Pressing a round button on top of a pool robot frees the catch of its filter lid. Design the button.

- Datum: floor of the cup in which it sits, on the axis.
- The cup is 29.8 mm across at its floor and widens upward by 3° a side. The surface around it is 7.8 mm above the floor.
- A guide bore runs down from the floor to a boss end at −23 mm. It is 8.1 mm across at the top and 7.6 mm at the bottom.
- Travel: 3 mm, with a firm stop at both ends.
- A 3.5 mm thread-forming screw with a 9 mm washer, fitted from below, presses the catch. A spring under the catch returns the button with about 5 N.
- It must be found by touch and not jam with wet sand about.
- Sun and pool water.
- 40,000 a year.

A cap and a stem in one moulding do the whole job. ASA stands the sun, and the piece comes from two plates.

The cap is 29 mm across, which leaves about 0.4 mm a side at the cup's floor and more above it. At rest its rim stands 3 mm over the floor; pressed, the rim lands there and stops the travel. The cap is 6 mm high, so its top is 1.2 mm proud of the surface and a thumb can find it. It is hollow, with a 2.2 mm crown and a 1.2 mm rounded edge.

The stem tapers from about 7.0 mm at the cup's floor to 6.6 mm at its end. The bore tapers alike, so 0.5 mm stays free all round for sand. The stem ends level with the guide's boss. The screwed-on washer overlaps both and is the upper stop. At rest it also shuts the bore from below, so sand drops out only while the button is pressed and the washer stands up to 3 mm clear of the boss. Between presses wet sand can pack round the stem and jam it, so as drawn the need is missed. The boss's end must get four notches, 2 mm wide and 1.5 mm deep, from the bore out through its side. Sand and water then leave past the washer at rest too, and the washer still stops on the two thirds of the end that remain.

CAD program (build123d, mm):

```python
"""Lid button, drawn at its place in the robot: the cup's floor on the axis is x = -13.5, y = 0, z = 235, and z points up."""

import math
from build123d import *

FINE_DRAFT = 0.6
ST35 = (3.5, 2.8, 3.9, 7.4)
PILOT = 1
BUTTON_X, BUTTON_D, BUTTON_TRAVEL, BUTTON_FLOOR, STEM_END = -13.5, 29, 3, 235, 212


def post(d, z0, z1, at=(0, 0), draft=FINE_DRAFT):
    """A round boss or core pin: d across at z0, narrowing toward z1."""
    base = Plane((*at, z0), x_dir=(1, 0, 0), z_dir=(0, 0, z1 - z0))
    if not draft:
        return Solid.make_cylinder(d / 2, abs(z1 - z0), base)
    return Solid.make_cone(d / 2, d / 2 - abs(z1 - z0) * math.tan(math.radians(draft)), abs(z1 - z0), base)


def pilot(screw, mouth, floor, at):
    return post(screw[PILOT] + 0.1, mouth, floor, at, 0.55)


at, rim = (BUTTON_X, 0), BUTTON_FLOOR + BUTTON_TRAVEL
with BuildPart() as button:
    add(post(BUTTON_D, rim, rim + 6, at, 2))
    fillet(button.edges().group_by(Axis.Z)[-1], 1.2)
    add(post(BUTTON_D - 4, rim - 1, rim + 3.8, at, 2), mode=Mode.SUBTRACT)
    add(post(7.2, rim + 4.5, STEM_END, at))
    add(pilot(ST35, STEM_END - 1, rim + 2, at), mode=Mode.SUBTRACT)

result = button.part
```
